Two blowers stand on a steel shelf in a clean bench and blow down through it. Each rests on four rubber mounts that keep its vibration out of the cabinet. The space left under its flange has to be closed without bypassing those mounts.

From the centre of the outlet, in mm:

- Blower flange 270 × 142; outlet 232 × 102, with the same opening in the shelf.
- Rubber mounts 13 across, at the corners of a 254 × 126 rectangle.
- Distance from shelf to flange: 4.
- Pressure inside: up to 300 Pa above the space around it.
- Room air, 15 to 35 °C.
- 800 a year.

Only something much softer than the mounts can fill this gap without carrying vibration, so the gasket is foam. At 6 mm free thickness it is squeezed to 4 mm, a third, which keeps it touching both faces when the blower moves on its mounts. Against 300 Pa that is ample.

Not every foam is soft enough, for the flange squeezes 141 cm² of it. It has to be soft open-cell polyurethane, at about 3 kPa when squeezed by a third: this pushes the 4.4 kg blower up with about 42 N, no more than its weight. Closed-cell rubber foam, at 30 kPa or more, would push with over 400 N, jam the blower against the tops of its mounts and carry vibration past them. The little air that seeps through the open cells returns to the blowers' intake, ahead of the filter.

It is one flat ring, cut with a steel-rule die. The die costs little and gives outline, window and holes in one stroke.

- The outline is 276 × 148 mm, 3 mm beyond the flange all round, so a slightly shifted gasket still covers it.
- The window equals the outlet and leaves the air path free.
- The four holes are 14 mm, 0.5 mm clear round each mount, so foam and mount do not rub.
- About 9 mm of foam remains between each hole and the window's corner, and 4 mm to the outer edges.

The model, in OpenSCAD:

```openscad
// Blower gasket.

$fn = 96;

OUTLET = [232, 102];
BLOWER_FLANGE = [270, 142];
BLOWER_HOLES = [254, 126];
MOUNT = 6;
DAMPER_D = 13;
SIDES = [1, -1];

function corners(dx, dy) = [for (i = SIDES, j = SIDES) [i * dx / 2, j * dy / 2]];

// A flat rectangular piece on z = 0.
module slab(width, height, thick, r, window, holes, d) {
    linear_extrude(thick)
        difference() {
            offset(r = r)
                square([width - 2 * r, height - 2 * r], center = true);
            square(window, center = true);
            for (p = holes)
                translate(p)
                    circle(d = d);
        }
}

slab(BLOWER_FLANGE[0] + MOUNT, BLOWER_FLANGE[1] + MOUNT, MOUNT, r = 3, window = OUTLET,
     holes = corners(BLOWER_HOLES[0], BLOWER_HOLES[1]), d = DAMPER_D + 1);
```
